- Left half of the pistol grip on a hand-pumped toy launcher for foam balls. One hand holds it while the other works the slide.
- Datum: the barrel's axis; x runs rearward, z up. The right half closes on the vertical plane through the axis.
- Screws: six, thread-forming, 2.6 x 8 mm. Their heads seat in the right half, 2.6 mm from that plane, and its sleeves take a spigot 5.2 mm across and 1 mm long on each post.
- Barrel: a 38 mm tube from x 7 to 187 that turns in the grip. At its front it has a flange 41.6 mm across, from x 5 to 7, which holds it lengthwise.
- Slide: a 31 mm tube passes out through the front; its hand grip comes back as far as x -28.
- End cap on the barrel: starts at x 175.
- Trim: a coloured cover lies on the upper flank, and a coloured insert, about 22 x 39 mm, sits in the handle around x 94, z -78.
- Load: 115 N along the barrel if the muzzle is blocked.
- For children from six. Two launchers a set make 200,000 of these a year.

Shape and volume both call for moulding: a half shell in ABS with 1.8 mm walls that opens straight off the split plane.

The barrel lies in a seat 38.3 mm across, so it turns with 0.15 mm free all round. Two cross walls, 1.4 mm thick, stand on either side of its flange and form a groove 2.2 mm wide. Under 115 N the flange presses on the rear one, across both halves, with about 0.6 MPa, so no screw has to hold the barrel.

The handle is 26 mm wide over both halves, with its edges rounded 5 mm for a child's hand, and the guard leaves a finger hole of about 28 x 19 mm under the barrel. An opening in the handle takes the insert.

Six posts carry pilots for thread-forming screws, which are driven from the right, so this side shows no screw heads. The grooves and dimples on the outside only decorate.

CAD program (build123d, mm):

```python
"""Grip left."""

import math
from build123d import *

FRONT, REAR = -1, 1  # the way along Y in which a half shell lies from its split
WALL = 2
DRAFT = 0.6
PLAY = 0.3
PILOT_D, CLEAR_D, BOSS_D, SLEEVE_D, COUNTERBORE_D = 2.1, 2.9, 5.2, 8.2, 5.4
SPIGOT, SEAT, PILOT_DEPTH = 1, 2.6, 10
INNER_D = 31
OUTER_D = 38
GUN_WALL = 1.8
OUTER_X = (7, 187)
BARREL_Z, BARREL = 2.5, [(0, -1.2), (23.5, 0.2, 2), (25, 10, 40), (26.5, 55, 200), (24.5, 95, 60), (22.5, 115.6), (0, 116.9)]
BARREL_SIDE = [(-5, -40), (90, -40), (97, -18), (108, 8), (117, 19), (117, 40), (-5, 40)]
HANDLE = [(57, -12), (59, -46, 12), (67, -57, 6), (62, -66, 7), (69.5, -79, 18), (66.5, -106, 7), (108, -99, 7), (112, -81, 25), (104, -63, 40), (90, -44, 22), (87, -29, 10), (92, -12)]
HANDLE_HALF, HANDLE_EDGE, POD_HALF, GUARD_HALF = 13, 5, 7.6, 4.4
GUARD, GUARD_HOLE = [(24, -20), (26, -47.5, 14), (64, -47.5), (64, -20)], (45, -31.5, 31, 23, 9)
PODS = [[(4, 20), (6.5, 37, 3), (19, 36, 4), (33, 24), (33, 20)], [(78, 20), (92, 35, 4), (100, 31, 4), (109, 20)], [(3, -18), (3, -31, 4), (10, -35.5, 3), (30, -35.5, 3), (30, -18)]]
GRIP_SCREWS = [(13, 30.5), (93, 27.5), (14, -28.5), (78, -32), (75, -66), (75.5, -95)]
DIAL, DIAL_R, DIAL_Y = (90, -2), 18, 29
FLANK_RIBS = range(42, 72, 6)
INSERT = [(90, -57, 2), (104, -79, 8), (102, -93, 2), (82, -96, 2)]
LINE_W, LINE_DEEP = 0.9, 0.45  # grooves that only show
POD_LINES = [*([(x, -24), (x, -37)] for x in (20, 23, 26)), [(18.5, 38), (23.5, 28.5)], [(97, 35), (100, 27)]]
POD_NOSE, DIAL_NOTCHES = [(0.4, -25, 1), (0.4, -29, 1), (4, -29.5), (4, -24.5)], 8
STRAP_LINES = [(87.5, -32), (89, -39), (92.5, -46), (97, -53), (102, -60), (106, -67), (109, -74), (110, -81), (109.5, -88)]  # across the handle's back
HANDLE_PANEL = [(82, -49, 1), (87.5, -55, 1), (83, -77, 1), (79.5, -72, 1)]


def tan(degrees):
    return math.tan(math.radians(degrees))


def polar(radius, degrees, centre=(0, 0)):
    return (centre[0] + radius * math.cos(math.radians(degrees)), centre[1] + radius * math.sin(math.radians(degrees)))


def oblong(u, v, wide, high, radius=0):
    return [(u + i * wide / 2, v + j * high / 2, radius) for i, j in ((-1, -1), (1, -1), (1, 1), (-1, 1))]


def stroke(line, wide):
    """The outline of a narrow band along a line of corners."""
    spots = [Vector(*corner) for corner in line]
    ways = [(b - a).normalized() for a, b in zip(spots, spots[1:])]
    sides = [(a + b).normalized().rotate(Axis.Z, 90) * (wide / 2) for a, b in zip([ways[0], *ways], [*ways, ways[-1]])]
    return [tuple(spot + side * way)[:2] for way in (1, -1) for spot, side in list(zip(spots, sides))[::way]]


def corners_of(corners):
    """For each corner (u, v, radius): its place, the directions to both neighbours and its radius."""
    spots = [Vector(c[0], c[1]) for c in corners]
    for k, c in enumerate(corners):
        yield spots[k], (spots[k - 1] - spots[k]).normalized(), (spots[(k + 1) % len(spots)] - spots[k]).normalized(), c[2] if len(c) > 2 else 0


def inset(corners, by):
    """The same outline, moved inward."""
    turn = math.copysign(1, sum(a[0] * b[1] - b[0] * a[1] for a, b in zip(corners, [*corners[1:], corners[0]])))
    moved = []
    for spot, back, on, radius in corners_of(corners):
        sine = on.cross(back).Z * turn
        to = spot + (back + on) * (by / sine)
        moved.append((to.X, to.Y, radius and max(radius - math.copysign(1, sine) * by, 0.2)))
    return moved


def outline(corners):
    """A face from corners (u, v) or (u, v, radius)."""
    runs = []
    for spot, back, on, radius in corners_of(corners):
        half = math.radians(back.get_angle(on)) / 2
        leg = radius / math.tan(half)
        runs.append((spot + back * leg, radius and spot + (back + on).normalized() * (radius / math.sin(half) - radius), spot + on * leg))
    edges = []
    for (start, middle, end), following in zip(runs, [*runs[1:], runs[0]]):
        if middle:
            edges.append(Edge.make_three_point_arc(start, middle, end))
        if (following[0] - end).length > 1e-6:
            edges.append(Edge.make_line(end, following[0]))
    return Face(Wire(edges))


def across(axis, at):
    """The sketch plane across an axis: (y, z) for X, (x, z) for Y, (x, y) for Z."""
    return {"X": Plane.YZ.offset(at), "Y": Plane.XZ.offset(-at), "Z": Plane.XY.offset(at)}[axis]


def prism(axis, corners, start, end, draft=0.0):
    """An outline extruded along an axis; with draft it narrows toward the end."""
    with BuildPart() as solid:
        first = across(axis, start) * outline(corners)
        if draft:
            loft([first, across(axis, end) * outline(inset(corners, abs(end - start) * tan(draft)))], ruled=True)
        else:
            extrude(first, abs(end - start), dir=across(axis, end).origin - across(axis, start).origin)
    return solid.part


def turned(axis, profile, centre=(0, 0), seam=45):
    """A profile (radius, place along the axis, corner radius) revolved about a line through centre."""
    origin = across(axis, 0).from_local_coords(centre)
    way = {"X": Vector(1, 0, 0), "Y": Vector(0, 1, 0), "Z": Vector(0, 0, 1)}[axis]
    out = across(axis, 0).from_local_coords(polar(1, seam))
    with BuildPart() as solid:
        revolve(Plane(origin, x_dir=out, z_dir=out.cross(way)) * outline(profile), Axis(origin, way))
    return solid.part


def peg(axis, centre, d, start, end, draft=0.0, lead=0.0):
    """A round peg or hole, d across at its start; it narrows by draft and ends in a lead-in chamfer."""
    tip = d / 2 - abs(end - start) * tan(draft)
    nose = [(tip, end - math.copysign(lead, end - start)), (tip - lead, end)] if lead else [(tip, end)]
    return turned(axis, [(0, start), (d / 2, start), *nose, (0, end)], centre)


def joined(*solids, less=(), within=None):
    """Several features as one solid."""
    with BuildPart() as body:
        add(solids[0])
        if solids[1:]:
            add(solids[1:])
        if within is not None:
            add(within, mode=Mode.INTERSECT)
        if less:
            add(less, mode=Mode.SUBTRACT)
    return body.part


def boss(axis, at, split, way, length=80):
    return peg(axis, at, BOSS_D, split, split + way * length, -0.5)


def spigot(axis, at, split, way):
    return peg(axis, at, BOSS_D, split, split - way * SPIGOT, lead=0.3)


def pilot(axis, at, face, way, depth=PILOT_DEPTH):
    mouth = PILOT_D / 2 + 0.3
    return turned(axis, [(r, face + way * along) for r, along in ((0, -0.5), (mouth, -0.5), (mouth, 0), (PILOT_D / 2 + 0.04, 0.4), (PILOT_D / 2 + 0.04 - depth * tan(DRAFT), depth), (0, depth))], at)


def sleeve(axis, at, split, way, length=80):
    return peg(axis, at, SLEEVE_D, split, split + way * length, -0.5)


def counterbore(axis, at, split, way, length=80):
    steps = [(0, -1), (BOSS_D / 2 + 0.1, -1), (BOSS_D / 2 + 0.1, SPIGOT), (CLEAR_D / 2, SPIGOT), (CLEAR_D / 2, SEAT), (COUNTERBORE_D / 2, SEAT), (COUNTERBORE_D / 2 + length * tan(0.6), length), (0, length)]
    return turned(axis, [(r, split + way * along) for r, along in steps], at)


def body_of(profile, side_view, side, wall, centre=(0, 0)):
    """One half of a round body with a shaped end, or what lies a wall inside it."""
    front, *rest, back = inset(profile, wall)
    return joined(turned("X", [(0, front[1]), *rest, (0, back[1])], centre, 90), within=prism("Y", inset(side_view, wall), 0, side * 32, 1))


def pod(corners, side, wall=0):
    return prism("Y", inset(corners, wall), 0, side * (POD_HALF - wall), 4)


def screwed(shell, places, side, ribs):
    """A launcher shell from its outside and its room: pilots in the left one, counterbores in the right."""
    outside, room, cuts = shell
    with BuildPart() as half:
        add(outside)
        add(joined(room, less=[*ribs, *((boss if side == FRONT else sleeve)("Y", at, 0, side, 20) for at in places)]), mode=Mode.SUBTRACT)
        add(cuts, mode=Mode.SUBTRACT)
        if side == FRONT:
            add([spigot("Y", at, 0, side) for at in places])
            add([pilot("Y", at, SPIGOT, side, 7.2) for at in places], mode=Mode.SUBTRACT)
        else:
            add([counterbore("Y", at, 0, side, 30) for at in places], mode=Mode.SUBTRACT)
    return half.part


def bulkhead(x, side):
    return prism("Y", oblong(x, 0, 1.4, 46), 0, side * 32, -DRAFT)


def lines(paths, side, start, end):
    """Grooves along these lines, between two distances from the split."""
    return [prism("Y", stroke(path, LINE_W), side * start, side * end, -1) for path in paths]


def barrel(side, wall=0):
    return body_of(BARREL, BARREL_SIDE, side, wall, (0, BARREL_Z))


def handle(side, wall=0):
    with BuildPart() as grip:
        add(prism("Y", inset(HANDLE, wall), 0, side * (HANDLE_HALF - wall), 2))
        top = grip.faces().sort_by(Axis.Y)[-1 if side == REAR else 0]
        fillet(top.edges().sort_by(Axis.Z)[:-1], HANDLE_EDGE - wall)
    return grip.part


def grip_body(side, wall=0):
    r, y = DIAL_R - wall, DIAL_Y - wall
    ring = [(0, y - 1.2), (10.5, y - 2.6), (12.5, y - 2.6), (13.5, y), (r - 0.8, y, 1.5)] if not wall else [(0, y - 2.4), (r - 0.8, y - 2.6)]
    dial = turned("Y", [(c[0], side * c[1], *c[2:]) for c in [*ring, (r, 8), (0, 8)]], DIAL)
    return joined(barrel(side, wall), handle(side, wall), dial, *(pod(corners, side, wall * 0.85) for corners in PODS))


def grip_notch():
    """The seat of the barrel, which turns in the grip; its flange is trapped in the groove."""
    seat, tube_r = OUTER_X[0], OUTER_D / 2 + 0.15
    return turned("X", [(0, -5), (INNER_D / 2 + PLAY, -5), (INNER_D / 2 + PLAY, seat - WALL - 0.4), (tube_r + 1.9, seat - WALL - 0.1), (tube_r + 1.9, seat + 0.1), (tube_r, seat + 0.22), (tube_r, 130), (0, 130)], seam=90)


side = FRONT

guard = joined(prism("Y", GUARD, 0, side * GUARD_HALF, 4), less=[prism("Y", oblong(*GUARD_HOLE), -side, side * 6, -4)])
flank = joined(*(prism("Y", [(x, -19), (x + 1, -19), (x - 3, -12), (x - 4, -12)], side * 14, side * 30) for x in FLANK_RIBS), less=[barrel(side, 0.5)])
dimples = [peg("Y", polar(6, angle, DIAL), 3.4, side * (DIAL_Y + 1), side * (DIAL_Y - 2.7), 5) for angle in (30, 150, 270)]
strap = joined(*lines([[(x - 4.5, z - 1), (x + 4, z + 1)] for x, z in STRAP_LINES], side, 0, HANDLE_HALF + 1), prism("Y", HANDLE_PANEL, side * 9, side * 20), less=[handle(side, LINE_DEEP)])
notches = lines([[polar(r, k * 360 / DIAL_NOTCHES, DIAL) for r in (13, DIAL_R + 1)] for k in range(DIAL_NOTCHES)], side, DIAL_Y - 0.6, DIAL_Y + 1)
cuts = [grip_notch(), flank, strap, prism("Y", inset(INSERT, 1.1), side * 9, side * (HANDLE_HALF + 1)), *dimples, *notches, *lines(POD_LINES, side, POD_HALF - LINE_DEEP, POD_HALF + 0.1)]

result = screwed((joined(grip_body(side), guard, prism("Y", POD_NOSE, 0, side * 2.5, 4)), grip_body(side, GUN_WALL), cuts), GRIP_SCREWS, side, [bulkhead(OUTER_X[0] + way, side) for way in (-2.9, 0.8)])
```
